Design the open-topped case for a robot chassis's 64 V battery, 100 a year. It lives outdoors. For hoisting, steel lugs are fixed to both sides at x ±205, z 92.

Datum: centre of the underside; x forward, y left, z up, in mm.
- Two cell modules, 384 × 200 × 118 and 18.5 kg each, centred at x −50, y ±145. M6 screws from below: x −236 and 136, y ±85 and ±205.
- Manager, 170 × 70 × 24, centred at x 110, y 0. M4 screws from below: x 40 and 180.
- The frame's side supports stand 513.8 apart. Their M6 screws enter both sides at x −167.5 and 132.5, z 17, through 1.6 mm washers glued to the supports' inner faces.
- The lid's gasket meets the rim at z 142. Its M4 screws: both sides, x ±120, z 131.
- Fuse block on the front, M4: y 30, z 110 and y −80, z 30.
- At x 168, z 87: 24 mm charge socket left, 12 mm vent right.

The two modules with the manager between them span 490 mm. A case 510 mm square holds them and leaves 1.9 mm to each side support, or 0.3 mm at the washers. The walls end at 142 mm, where the gasket seals.

At 100 a year a drawn case can't repay its tool. I cut one blank of 1.5 mm DC01 by laser and fold up four walls. They meet corner to corner with 0.14 mm gaps, and TIG welds close the corners and the bend reliefs against rain. The hoisting lugs are welded on too, and powder coating follows.

Screws from outside can't be held by a nut once the lid is on. The wall holes are therefore sized for self-clinching nuts: 5.4 mm for M4 and 8.7 mm for M6. The floor has plain clearance holes, because the modules and manager carry their own threads. The socket and vent holes have 0.4 mm of play.

The model, in CadQuery:

```python
"""Battery tub."""

import cadquery as cq


def four(x, y):
    return [(x, y), (-x, y), (-x, -y), (x, -y)]


SIDES = (1, -1)
CLEAR = {3: 3.4, 4: 4.5, 5: 5.5, 6: 6.6, 8: 9, 10: 10.5, 12: 12.5, 14: 14.5}  # holes for screws, ISO 273 up to M10, closer above
CLINCH_HOLE = {3: 4.2, 4: 5.4, 6: 8.7}  # holes for self-clinching standoffs and nuts
TUBE = 30
CAGE_L = 1000
CAGE_H = 255
TOP = 580
BOTTOM = TOP - CAGE_H
FLOOR = BOTTOM + TUBE
ANGLE_T = 3
PACK = 510
PACK_AT = (-210, 85)
PACK_TOP = 505
PACK_T = 1.5
LID_T = 2
SEAM_GAP = 0.1  # along x and along y at the tub's corners, which are TIG welded shut
PACK_Z = FLOOR + ANGLE_T
TUB_H = PACK_TOP - PACK_Z - 2.5 * LID_T
TRAY_L = CAGE_L / 2 + PACK_AT[0] + PACK / 2
TRAY_SCREWS, TRAY_SCREW_Z, LID_SCREWS, LID_SCREW_DOWN = (-150, 150), 17, (-120, 120), 16
MODULES_AT = [(-50, -145), (-50, 145)]
MODULE_SCREWS = four(186, 60)
BMS_AT = (110, 0)
BMS_SCREWS = [(-70, 0), (70, 0)]
CHARGE_X, CHARGE_Z, CHARGE_D, VENT_D = 168, 445, 24, 12  # socket in the tub's left wall, and vent in its right
FUSE_BLOCK_SCREWS = [(55, 40), (-55, -40)]
FUSE_BLOCK_Y = 60
FUSE_BLOCK_Z = 428


def channel(width, height, t, r, plane):
    """Section of a sheet bent to a U that stands on its back."""
    a, b = width / 2, width / 2 - t
    flat = b - r
    return (
        cq.Workplane(plane)
        .moveTo(-a, height)
        .lineTo(-a, r + t)
        .tangentArcPoint((-flat, 0), relative=False)
        .lineTo(flat, 0)
        .tangentArcPoint((a, r + t), relative=False)
        .lineTo(a, height)
        .lineTo(b, height)
        .lineTo(b, r + t)
        .tangentArcPoint((flat, t), relative=False)
        .lineTo(-flat, t)
        .tangentArcPoint((-b, r + t), relative=False)
        .lineTo(-b, height)
        .close()
    )


def circles(centres, diameter, plane="XY"):
    return cq.Workplane(plane).pushPoints(centres).circle(diameter / 2)


def spots(at, centres):
    """Where the screws of a unit that stands at x, y lie."""
    return [(at[0] + x, at[1] + y) for x, y in centres]


TRAY_MIDDLE = TRAY_L / 2 - CAGE_L / 2 - PACK_AT[0]
TUB_LID_NUTS = [(x, PACK_TOP - LID_SCREW_DOWN - PACK_Z) for x in LID_SCREWS]
TUB_TRAY_NUTS = [(TRAY_MIDDLE + x, TRAY_SCREW_Z) for x in TRAY_SCREWS]
TUB_BLOCK_NUTS = [(FUSE_BLOCK_Y + x - PACK_AT[1], FUSE_BLOCK_Z + y - PACK_Z) for x, y in FUSE_BLOCK_SCREWS]
TUB_MODULE_HOLES = [spot for at in MODULES_AT for spot in spots(at, MODULE_SCREWS)]
TUB_BMS_HOLES = spots(BMS_AT, BMS_SCREWS)


def closed_walls(size, t, z):
    """Plan of four walls that reach past their bends and meet corner to corner, for a weld that also fills the bends' relief."""
    return (
        cq.Workplane("XY")
        .workplane(offset=z)
        .polarArray((size - t) / 2, 0, 360, 4)
        .rect(t, size - 2 * (t + SEAM_GAP))
    )


wall = PACK / 2 - 2.5 * PACK_T
tub = (
    channel(PACK, TUB_H, PACK_T, PACK_T, "XZ").extrude(wall, both=True)
    .union(channel(PACK, TUB_H, PACK_T, PACK_T, "YZ").extrude(wall, both=True))
    .union(closed_walls(PACK, PACK_T, 2.5 * PACK_T).extrude(TUB_H - 2.5 * PACK_T))
    .cut(circles(TUB_LID_NUTS, CLINCH_HOLE[4], "XZ").extrude(PACK, both=True))
    .cut(circles(TUB_TRAY_NUTS, CLINCH_HOLE[6], "XZ").extrude(PACK, both=True))
    .cut(circles(TUB_BLOCK_NUTS, CLINCH_HOLE[4], "YZ").extrude(PACK))
)
for side, d in zip(SIDES, (CHARGE_D, VENT_D)):
    tub = tub.cut(circles([(CHARGE_X, CHARGE_Z - PACK_Z)], d + 0.4, "XZ").extrude(-side * PACK))
tub = (
    tub
    .cut(circles(TUB_MODULE_HOLES, CLEAR[6]).extrude(PACK_T))
    .cut(circles(TUB_BMS_HOLES, CLEAR[4]).extrude(PACK_T))
)

result = tub
```
